Each time a pool robot's lid is shut, a water duct in the lid meets the pump's outlet, and the joint between them has to seal. Both faces lie in a plane that leans 20 degrees, so they part as the lid swings up. The lid's hinge lies 194 mm ahead of the outlet's middle and 10 mm below it, so a seal between them still slides along the outlet as it parts. The outlet ends in a rim about 2 mm wide round an opening 50 mm wide and 44.7 mm high, measured in that plane. The duct's flat end face lies 2 mm from it when the lid is latched. The water is up to 10 kPa above its surroundings, chlorinated or salty. The seal stays on the lid's side and should close with light hand force. One per robot, 20,000 a year.

The pressure is low and the lid is only latched by hand, so I want something soft that tolerates an uneven gap. Closed-cell foam does that without soaking up water. Sheet 3 mm thick is squeezed to 2 mm, by a third, which leaves some reserve if the lid sits a little high. Over that last millimetre the lid's swing drags the foam along the rim, by about 1.8 mm at the top and 3.4 mm at the bottom. So the sheet should be EPDM rubber foam, which stands chlorine and some rubbing, and its wear has still to be tried by opening and shutting a lid many times.

The ring is 60 × 52 mm outside, with an opening of 50 × 44 mm. That covers the outlet's rim and runs past it by about 3.2 mm at the sides and about 1.7 mm above and below, for the lid's play. The opening follows the outlet's, so almost nothing stands in the flow.

A flat ring of one thickness is cut from sheet with a steel-rule die. It is glued to the duct's end.

CAD program (build123d, mm):

```python
"""Duct gasket."""

import math
from functools import cache
from build123d import *

GASKET = (60, 52)
GASKET_T = 3
MAIN_PORT = (50, 42)


def spot(axis, u, v, level):
    return Vector(*{"z": (u, v, level), "x": (level, u, v), "y": (u, level, v)}[axis])


def span(u0, u1, v0, v1, r=0):
    return [(u0, v0, r), (u1, v0, r), (u1, v1, r), (u0, v1, r)]


def oblong(w, h, r=0, at=(0, 0)):
    return span(at[0] - w / 2, at[0] + w / 2, at[1] - h / 2, at[1] + h / 2, r)


def outline(points, level=0, axis="z", inset=0, lean=0):
    """The face inside an outline, drawn in by inset; its level rises by lean for each mm of v."""
    flat = [Vector(p[0], p[1]) for p in points]
    hand = math.copysign(1, sum(a.cross(b).Z for a, b in zip(flat, flat[1:] + flat[:1])))
    place = lambda p: spot(axis, p.X, p.Y, level + lean * p.Y)
    corners = []
    for k, p in enumerate(flat):
        come, go = (p - flat[k - 1]).normalized(), (flat[(k + 1) % len(flat)] - p).normalized()
        bend = math.atan2(come.cross(go).Z, come.dot(go))
        left = Vector(-come.Y - go.Y, come.X + go.X).normalized()
        p = p + left * (hand * inset / math.cos(bend / 2))
        r = max(points[k][2] - inset * hand * math.copysign(1, bend), 0.4) if len(points[k]) > 2 and points[k][2] else 0
        reach = r * math.tan(abs(bend) / 2)
        corners.append((p - come * reach, p + left * math.copysign(r / math.cos(bend / 2) - r, bend), p + go * reach))
    edges = []
    for (start, middle, end), after in zip(corners, corners[1:] + corners[:1]):
        if (end - start).length > 1e-6:
            edges.append(Edge.make_three_point_arc(place(start), place(middle), place(end)))
        if (after[0] - end).length > 1e-6:
            edges.append(Edge.make_line(place(end), place(after[0])))
    return Face(Wire(edges))


def gasket_outlines():
    return oblong(*GASKET, 5), oblong(MAIN_PORT[0], MAIN_PORT[1] + 2, 5)


@cache
def make_duct_gasket():
    """Closed-cell foam, stuck to the end of the lid's duct; the shut lid squeezes it by a third"""
    with BuildPart() as p:
        for corners, mode in zip(gasket_outlines(), (Mode.ADD, Mode.SUBTRACT)):
            extrude(outline(corners), amount=GASKET_T, dir=(0, 0, 1), mode=mode)
    return p.part


result = make_duct_gasket()
```
